Inner frame of a hobby servo: gears above, motor, sensor and board below. X from the case's middle, Z from the servo's bottom, mm.
- Sleeve: bore 17.4 wide, half-round ends about X ±9.85, top face Z 21.2. The cover presses down at Z 23; its eight-sided socket has 8.62 half width about X ±10. A seal cord lies round the frame at 8.6.
- Output gear at X -10: bore 5.66, Z 25.3 to 27.7, 58 N sideways.
- Steel pins, 1.5: X 1 from Z 20.3; X 10.2 from Z 25.3.
- Gear 15.3 across at X 1, Z 22.2 to 23.2, driven by the motor's 3.6 pinion. Above the pinion turns a bell, bore 8, about X 10.2, Z 23.5 to 27.7.
- Motor 17 across at X 9.85, face Z 19.75, boss 5 x 1, hole 1.3 at Y 5.5.
- Potentiometer 10 x 10 x 5 at X -10, bush 4.5 x 1.3, shaft 3, tapping screw 2 x 5 at X -2.9.
- Board top Z 4.75, slots 1.3 at X -10, Y ±6.25.
- 200,000 yearly.

One moulding locates the motor and the lower end of every gear's shaft, so the gear centres there depend on a single tool. Glass-filled PBT keeps them steady when damp or warm.

A 17.2 mm wide pilot centres it in the sleeve. The rim above rests on the sleeve's face, centres the cover and backs the seal cord. It is cut down over 6 mm where the large gear passes.

The output gear runs on a hollow 5.6 mm post, and the potentiometer's shaft passes through its 3.3 mm bore. At the post's foot 58 N × 4.6 mm gives about 17 MPa.

A 7.4 mm hood spans the pinion and carries the outer pin inside the bell. A flat on it lets the large gear drop onto its pin. The pinion's opening is cored from the motor's seat, so no slide is needed. The pin seats are 0.015 mm tight.

Below, a curved rib cradles the can and a peg takes the motor's torque. Two cheeks hold the potentiometer, and two pegged legs locate the board.

The part in CadQuery (millimetres):

```python
"""Deck. Carries the gears above, and motor, potentiometer and board below."""

from math import cos, pi, radians, sin, sqrt, tan
import cadquery as cq

CASE_W = 20
UPPER_SEAM = 21.2
DRAFT = 1
CORE_DRAFT = 0.6
WALL = 1.2
LEAD_IN = 0.3
SCREW_HOLE = 2.2
SCREW_PILOT = 1.7
GLAND_IN = 8.6
OCTAGON_CORE = 5.8  # half width at which the corner radii would vanish
STAGE_1 = (0.3, 9, 50, 0.45, -0.45, 0.18)
OUTPUT_X = -10
CENTRE_X, OUTER_X = 1, 10.2  # the two gear pins
MOTOR_X = CENTRE_X + STAGE_1[0] * (STAGE_1[1] + STAGE_1[2]) / 2
FACE_1 = 1
FACE_2 = 1.5
WHEEL_GAP = 0.3
END_PLAY = 0.1
RUN_PLAY = 0.03
WHEEL_1_Z = 22.2
WHEEL_2_Z = WHEEL_1_Z + FACE_1 + WHEEL_GAP
WHEEL_4_Z = WHEEL_2_Z + FACE_2 + WHEEL_GAP
PIN_D = 1.5
CENTRE_PIN_Z, OUTER_PIN_Z = 20.3, 25.3
PIN_GRIP = 0.015
PIN_BOSS_D = 4
PIN_SEAT = PIN_D - PIN_GRIP
SPIGOT = 8.6
DECK_Z, RIM_TOP, RIM_IN, RIM_GAP = 19.75, 23, 7.6, 6  # the rim is cut down where gear 1 passes
DECK_TOP = DECK_Z + WALL
POST_D, POST_TOP, POST_FOOT_D, POST_FOOT_TOP, POST_BORE = 5.6, 27.6, 6.8, 21.9, 3.3
HOOD_D, HOOD_TOP, HOOD_GAP, HOOD_POST_D, HOOD_POST_TOP = 7.4, 24.9, 0.15, 4.6, 27.6
CRADLE_H, CRADLE_ANGLE, RIB_T = 8, 100, 1
CHEEK_L, CHEEK_H = 8, 2.5
LEG_D = 2.3
LEG_Y = 6.25
PEG_D = 1.2
PEG_L = 0.9
GATE_POCKET_L, GATE_POCKET_DEPTH = 5, 0.5  # sinks the gate's stub below the pilot's face
MOTOR_D = 17
CAN_L = 13.6
CAP_L = 1.4
MOTOR_BOSS_D = 5
MOTOR_SEAT_D = MOTOR_BOSS_D + RUN_PLAY
MOTOR_PEG_Y = 5.5  # one hole in the can's face takes the torque, and lets it sit one way round only
POT_W, POT_H, POT_BUSH_D, POT_BUSH_H = 10, 5, 4.5, 1.3
POT_SCREW_X = -2.9
POT_SCREW_L = 5
POT_BOSS_D = 4
POT_BOSS_H = POT_H - 0.15  # short, so that the screw's flange bears on the body
BOARD_TOP = DECK_Z - CAN_L - CAP_L
LEG_PLACES = [(OUTPUT_X, k * LEG_Y) for k in (-1, 1)]


def level(z, down=False):
    """The sketch plane at height z, facing up or down."""
    return cq.Workplane(cq.Plane(origin=(0, 0, z), xDir=(1, 0, 0), normal=(0, 0, -1 if down else 1)))


def octagon(half):
    """The rim's eight-sided outline, with rounded corners."""
    flat = half * tan(pi / 8)
    upper = [(half - OUTPUT_X, flat), (flat - OUTPUT_X, half), (OUTPUT_X - flat, half), (OUTPUT_X - half, flat)]
    points = upper + [(x, -y) for x, y in reversed(upper)]
    return cq.Sketch().polygon(points + points[:1]).vertices().fillet(max(half - OCTAGON_CORE, 0.5))


def oval(plane, half):
    """Straight sides, and half-round ends about the motor's axis and its mirror image."""
    return plane.slot2D(2 * MOTOR_X + 2 * half, 2 * half)


def polar(radius, angle):
    return radius * cos(angle), radius * sin(angle)


def sector(plane, radii, angle, x=0):
    """Part of a ring about (x, 0), centred on the -X side."""
    inner, outer = [[(x + px, py) for px, py in (polar(r, pi + k * radians(angle) / 2) for k in (-1, 0, 1))] for r in radii]
    return (
        plane.moveTo(*outer[0])
        .threePointArc(outer[1], outer[2])
        .lineTo(*inner[2])
        .threePointArc(inner[1], inner[0])
        .close()
    )


def turned(points, x=0):
    """A half section (radius, z) revolved about the upright axis through x."""
    return cq.Workplane("XZ", origin=(x, 0, 0)).polyline(points).close().revolve(360, (0, 0, 0), (0, 1, 0))


def tip_radius(module, count, shift):
    return module * (count / 2 + 1 + shift)


def wheel_tip(stage):
    return tip_radius(stage[0], stage[2], stage[4])


def motor_seat():
    """The seat for the motor's boss, and the pinion's room above it."""
    r = MOTOR_SEAT_D / 2
    return turned([(0, DECK_Z), (r + LEAD_IN, DECK_Z), (r, DECK_Z + LEAD_IN), (r, DECK_TOP), (r - 0.05, WHEEL_2_Z), (0, WHEEL_2_Z)], MOTOR_X)


hood_x = CENTRE_X + wheel_tip(STAGE_1) + HOOD_GAP

# Tray: a pilot in the middle case, and a rim that rests on it, centres the gear cover and is the gland's inner wall
rim = level(UPPER_SEAM).placeSketch(octagon(GLAND_IN)).extrude(RIM_TOP - UPPER_SEAM, taper=CORE_DRAFT)
deck = (
    oval(level(DECK_Z), SPIGOT)
    .extrude(UPPER_SEAM - DECK_Z)
    .union(rim)
    .faces("<Z or >Z")
    .edges()
    .chamfer(LEAD_IN)
    .cut(oval(level(DECK_TOP), RIM_IN).extrude(RIM_TOP - DECK_TOP))
    .cut(level(WHEEL_1_Z - WHEEL_GAP).center(CENTRE_X, 0).rect(RIM_GAP, CASE_W).extrude(RIM_TOP - DECK_TOP))
    .cut(level(DECK_Z).center(0, SPIGOT).rect(GATE_POCKET_L, 2 * GATE_POCKET_DEPTH).extrude(UPPER_SEAM - DECK_Z))
)

# Hollow post for the output gear, and the centre pin's boss
deck = deck.union(
    turned([(0, DECK_TOP), (POST_FOOT_D / 2, DECK_TOP), (POST_FOOT_D / 2, POST_FOOT_TOP), (POST_D / 2 + 0.04, POST_FOOT_TOP), (POST_D / 2, WHEEL_4_Z - WHEEL_GAP),
            (POST_D / 2, POST_TOP - LEAD_IN), (POST_D / 2 - LEAD_IN, POST_TOP), (0, POST_TOP)], OUTPUT_X)
).union(
    level(DECK_TOP).moveTo(CENTRE_X, 0).circle(PIN_BOSS_D / 2).extrude(WHEEL_1_Z - END_PLAY - DECK_TOP, taper=DRAFT)
)

# Hood over the pinion, with the outer pin's post; both have a flat, past which gear 1 drops onto its pin
for diameter, top in ((HOOD_D, HOOD_TOP), (HOOD_POST_D, HOOD_POST_TOP)):
    half_flat = sqrt((diameter / 2) ** 2 - (OUTER_X - hood_x) ** 2)
    deck = deck.union(
        level(DECK_TOP)
        .moveTo(hood_x, -half_flat)
        .threePointArc((OUTER_X + diameter / 2, 0), (hood_x, half_flat))
        .close()
        .extrude(top - DECK_TOP, taper=CORE_DRAFT)
    )
deck = deck.cut(motor_seat())

# Motor cradle and peg, potentiometer cheeks and screw boss, the board's legs and their pegs
cradle = MOTOR_D / 2 + 0.05
cheek_y = (POT_W + RIB_T) / 2 + 0.05
deck = (
    deck.union(sector(level(DECK_Z, down=True), (cradle, cradle + WALL), CRADLE_ANGLE, MOTOR_X).extrude(CRADLE_H, taper=CORE_DRAFT))
    .union(level(DECK_Z, down=True).pushPoints([(OUTPUT_X, j * cheek_y) for j in (-1, 1)]).rect(CHEEK_L, RIB_T).extrude(CHEEK_H))
    .union(level(DECK_Z, down=True).moveTo(POT_SCREW_X, 0).circle(POT_BOSS_D / 2).extrude(POT_BOSS_H, taper=CORE_DRAFT))
    .union(level(DECK_Z, down=True).pushPoints(LEG_PLACES).circle(LEG_D / 2).extrude(DECK_Z - BOARD_TOP, taper=CORE_DRAFT))
)
for x, y, z in [(MOTOR_X, MOTOR_PEG_Y, DECK_Z), *[(x, y, BOARD_TOP) for x, y in LEG_PLACES]]:
    peg = level(z - PEG_L).moveTo(x, y).circle(PEG_D / 2).extrude(PEG_L).faces("<Z").edges().chamfer(LEAD_IN)
    deck = deck.union(peg)

# Bores, pin seats and the screw's pilot
bush_r, bush_top = POT_BUSH_D / 2 + 0.05, DECK_Z + POT_BUSH_H + END_PLAY
deck = deck.cut(
    turned([(0, DECK_Z), (bush_r + LEAD_IN, DECK_Z), (bush_r, DECK_Z + LEAD_IN), (bush_r, bush_top), (POST_BORE / 2 + 0.07, bush_top),
            (POST_BORE / 2, POST_TOP), (0, POST_TOP)], OUTPUT_X)
)
for x, top, floor in ((CENTRE_X, WHEEL_1_Z - END_PLAY, CENTRE_PIN_Z), (OUTER_X, HOOD_POST_TOP, OUTER_PIN_Z)):
    deck = deck.copyWorkplane(level(top)).pushPoints([(x, 0)]).cskHole(PIN_SEAT, PIN_SEAT + 0.3, 90, top - floor)
deck = (
    deck.copyWorkplane(level(DECK_Z - POT_BOSS_H, down=True))
    .pushPoints([(POT_SCREW_X, 0)])
    .cskHole(SCREW_PILOT, SCREW_HOLE, 60, POT_BOSS_H + POT_SCREW_L + 0.5 - POT_H)
)

result = deck
```
